- Holds one end of a 10.3 x 38.1 mm fuse and connects it to a wire.
- Datum: the fuse's middle, on the deck of a plastic block; y runs outward. The fuse axis is 9.5 mm up.
- The deck ends at y 38; barriers stand 17.5 mm apart and reach y 40.
- End stops from about y 19 to 22 leave a 5.5 mm gap in the middle. A cross rib ends at y 8.1.
- Two 2.2 mm screws at y 18.7 and 24.8 go into the deck.
- An M5 wire screw at y 32.5 has its nut let into the deck, flush with the top, and drives a loose pressure plate, 11 mm across and 10 mm in y, which must not turn. The plate's lower side edges are rounded to 1.4 mm.
- Also needed: two tabs, 6.3 x 0.8 mm, for push-on receptacles.
- Current 2.08 A. Fuses are pushed in from above by hand, 60 N at most.
- 240,000 a year.

One strip has to be spring, terminal and tab. Phosphor bronze, 0.8 mm thick, does all three, and the thickness is already that of the tabs. It is stamped in a progressive die with every bend across the grain at 1.6 mm radius or more, then tinned.

Two leaves, 7 mm wide, curve round the cap and close past its widest line; flared lips guide it in. They stand 0.35 mm a side too narrow. Counting the bend and half the floor as part of the spring, each presses with about 21 N. That is 21 x 9.1/0.75 = 255 MPa at the root. The push force is still to be tested.

A spine 4.9 mm wide runs between the stops, which locate it. Beside its screw hole 2 mm² remains, about 1 A/mm².

Outward it widens to a channel 11.6 mm wide inside, so the 11 mm pressure plate cannot turn. The channel's walls run on as the two tabs, ending at y 38, 2 mm inside the barriers.

The model, in OpenSCAD:

```openscad
// Fuse clip.

$fn = 96;
eps = 0.01;

DECK_L = 76;
WIRE_Y = 32.5;
FIX_YS = [18.7, 24.8];
CLIP_T = 0.8;
CLIP_R = 1.6;
CAP_D = 10.3;
CLIP_GRIP = 0.35;
LEAF_Y = 9.5;
LEAF_W = 7;
FUSE_Z = 9.5;
LEAF_LEAN = 6;
LEAF_WRAP = 10;
LEAF_FLARE = 28;
LEAF_WAIST = 0.9;
LEAF_LIP = 4;
CHANNEL_W = 13.2;  // the channel reaches past the outer fixing screw, which holds the terminal down
CHANNEL_Y = 23;
SHOULDER_Y = 22;
POST_Y = 30;
POST_H = 15.5;
POST_R = 4;
KERB_H = 5;
BLADE_Y = 38;  // quick-connect tab 6.3 x 0.8
BLADE_Z = 7;
BLADE_W = 6.3;
BLADE_BEVEL = 1;
DETENT_D = 1.7;  // its detent hole, IEC 61210
DETENT_Y = BLADE_Y - 4.2;
DETENT_Z = BLADE_Z + BLADE_W / 2;
WIRE_HOLE = 5.4;
FIX_HOLE = 2.4;
CHANNEL_FLAT = CHANNEL_W / 2 - CLIP_T - CLIP_R;
LEAF_RISE = (FUSE_Z - CLIP_T - CAP_D / 2 * sin(LEAF_LEAN) - CLIP_R * (1 - sin(LEAF_LEAN))) / cos(LEAF_LEAN);
SPINE = (CAP_D / 2 - CLIP_R) * cos(LEAF_LEAN) - CLIP_GRIP - LEAF_RISE * sin(LEAF_LEAN);
LEAF = [
    [SPINE, 90 - LEAF_LEAN, CLIP_R],
    [LEAF_RISE, LEAF_LEAN + LEAF_WRAP, CAP_D / 2],
    [LEAF_WAIST, -LEAF_WRAP - LEAF_FLARE, CLIP_R],
    [LEAF_LIP, 0, 0]
];
SHOULDER = [[SPINE, SHOULDER_Y], [CHANNEL_FLAT, CHANNEL_Y]];
CHANNEL_WALL = [[CHANNEL_FLAT, 90, CLIP_R], [POST_H - CLIP_T - CLIP_R, 0, 0]];
CHANNEL_SIDE = [
    [DECK_L / 2, KERB_H], [POST_Y, KERB_H], [POST_Y, BLADE_Z],
    [BLADE_Y - BLADE_BEVEL, BLADE_Z], [BLADE_Y, BLADE_Z + BLADE_BEVEL],
    [BLADE_Y, BLADE_Z + BLADE_W - BLADE_BEVEL], [BLADE_Y - BLADE_BEVEL, BLADE_Z + BLADE_W],
    [POST_Y, BLADE_Z + BLADE_W], [POST_Y, POST_H]
];

// The [point, direction] stations along the middle of a strip, after its start.
function stations(runs, t, at, way, i = 0) =
    i == len(runs) ? [] :
    let (
        flat = runs[i][0],
        angle = runs[i][1],
        r = sign(angle) * (runs[i][2] + t / 2),
        centre = at + flat * [cos(way), sin(way)] + r * [-sin(way), cos(way)],
        n = ceil(abs(angle) * $fn / 360),
        bend = [for (k = [0:n])
            let (a = way + angle * k / max(n, 1))
            [centre + r * [sin(a), -cos(a)], a]]
    )
    concat(bend, stations(runs, t, bend[n][0], way + angle, i + 1));

module both_sides() {
    children();
    mirror([1, 0]) children();
}

// The section of a strip that lies on the origin and runs through each [flat, bend angle, inside radius].
module strip(runs, t) {
    path = concat([[[0, t / 2], 0]], stations(runs, t, [0, t / 2], 0));
    last = len(path) - 1;
    polygon(concat(
        [for (p = path) p[0] + t / 2 * [sin(p[1]), -cos(p[1])]],
        [for (i = [last:-1:0]) path[i][0] + t / 2 * [-sin(path[i][1]), cos(path[i][1])]]
    ));
}

// Stands a section up and runs it from y over a length w.
module along_y(y, w) {
    translate([0, y + w, 0])
        rotate([90, 0, 0])
            linear_extrude(w)
                children();
}

module channel_side() {
    difference() {
        polygon(concat(
            [[CHANNEL_Y, 0], [DECK_L / 2, 0]],
            CHANNEL_SIDE,
            [for (i = [0:$fn / 4])
                let (a = 90 + i * 360 / $fn)
                [CHANNEL_Y + POST_R + POST_R * cos(a), POST_H - POST_R + POST_R * sin(a)]]
        ));
        translate([DETENT_Y, DETENT_Z]) circle(d = DETENT_D);
    }
}

module channel() {
    intersection() {
        along_y(CHANNEL_Y, BLADE_Y - CHANNEL_Y)
            both_sides() strip(CHANNEL_WALL, CLIP_T);
        rotate([90, 0, 90])
            linear_extrude(CHANNEL_W + 2 * eps, center = true)
                channel_side();
    }
}

module spine() {
    linear_extrude(CLIP_T)
        both_sides()
            polygon(concat(
                [[0, LEAF_Y], [SPINE, LEAF_Y]],
                SHOULDER,
                [[CHANNEL_FLAT, CHANNEL_Y + eps], [0, CHANNEL_Y + eps]]
            ));
}

module hole(y, d) {
    translate([0, y, -eps]) cylinder(d = d, h = CLIP_T + 2 * eps);
}

difference() {
    union() {
        channel();
        spine();
        along_y(LEAF_Y, LEAF_W)
            both_sides() strip(LEAF, CLIP_T);
    }
    hole(WIRE_Y, WIRE_HOLE);
    for (y = FIX_YS) hole(y, FIX_HOLE);
}
```
